This part closes the spatula compartment of an extendable grill, and is lifted out as a serving tray that must stand flat on a table, with at least 130 mm of flat each way. The compartment's mouth is 184 x 168 mm with 10 mm corners and a 1 mm rounded edge, in a flat top 195 mm wide; along its length, rails rise 102 mm from the middle. When the grill is shut, its halves pass 2.3 mm above that flat top. The spatulas lie 33 mm below it. In the middle sits a knob with a 3 mm shank, whose riveted tail is 4.6 mm across and stands 1.2 mm out underneath. It meets food, washing up and heat of about 100 °C. Yearly need: 60,000.

Food, washing and heat point to stainless 304, drawn from 0.6 mm sheet and polished.

- The rim is 194 x 190 mm. It overlaps the compartment's mouth by 5 mm at the ends and 11 mm at the sides, and clears the passing halves by 1.7 mm.
- The dish is 8 mm deep. Its mouth is 2 mm smaller than the compartment, and its walls lean 30°, so a lid put back about 5 mm out of place slides home.
- Its floor keeps about 169 x 153 mm flat.
- In the middle a 16 mm seat is pressed up by 2 mm. The knob's tail then ends 0.8 mm above the table, and the tray doesn't rock on it.
- The rim's edges are rounded to 0.2 mm by polishing, so that they don't cut.

CAD program (CadQuery, mm):

```python
"""Lid."""

import cadquery as cq
from math import cos, radians, sin

BOX_L = 184
BOX_W = 168
LID_T, LID_L, LID_W, LID_R, LID_DEPTH = 0.6, 194, 190, 8, 8
LID_BOWL = (BOX_L - 2, BOX_W - 2)  # its sloping wall centres the lid in the compartment
KNOB_SEAT, KNOB_SEAT_H = 16, 2  # raised, so that the lid stands flat as a tray
KNOB_SHANK = 3


def rounded(x, y, r):
    if 2 * r > x - 0.01:
        return cq.Sketch().circle(r)
    return cq.Sketch().rect(x, y).vertices().fillet(r)


def dent(part, size, r, z, depth, angle, radii, under):
    """Presses a pocket (a bump, if depth is negative) into the face at z, for the surface that lies `under` the sheet's top."""
    way = 1 if depth > 0 else -1
    grow = way * under * (1 - sin(radians(angle))) / cos(radians(angle))
    x, y = size[0] + 2 * grow, size[1] + 2 * grow
    tool = (
        cq.Workplane("XY", origin=(0, 0, z - under))
        .placeSketch(rounded(x, y, r + grow))
        .extrude(-depth, taper=angle)
        .faces("<Z" if depth > 0 else ">Z")
        .edges()
        .fillet(radii[1] + way * under)
    )
    pressed = part.cut(tool) if depth > 0 else part.union(tool)
    mouth = cq.selectors.BoxSelector(
        (-x / 2 - 1, -y / 2 - 1, z - under - 0.01),
        (x / 2 + 1, y / 2 + 1, z - under + 0.01),
    )
    return pressed.edges(mouth).fillet(radii[0] - way * under)


def slab(size, under):
    """Flat stock for a form, with the sheet's top at z = 0."""
    return cq.Workplane("XY", origin=(0, 0, -25)).box(*size, 25 - under, centered=(True, True, False))


def lid_form(under):
    dish = dent(slab((LID_L + 30, LID_W + 30), under), LID_BOWL, 12, 0, LID_DEPTH, 30, (2.4, 3), under)
    return dent(dish, (KNOB_SEAT, KNOB_SEAT), KNOB_SEAT / 2, -LID_DEPTH, -KNOB_SEAT_H, 55, (2, 2), under)


outline = (
    cq.Workplane("XY")
    .rect(LID_L, LID_W)
    .extrude(20, both=True)
    .edges("|Z")
    .fillet(LID_R)
    .cut(cq.Workplane("XY").circle(KNOB_SHANK / 2 + 0.05).extrude(20, both=True))
)
part = lid_form(0).cut(lid_form(LID_T)).intersect(outline)

rims = part.faces("|Z").filter(lambda face: face.Center().z > -LID_T - 0.1).vals()
# the polishing rounds the rim, so that it doesn't cut
part = part.newObject([face.outerWire() for face in rims]).edges().fillet(0.2)

result = part
```
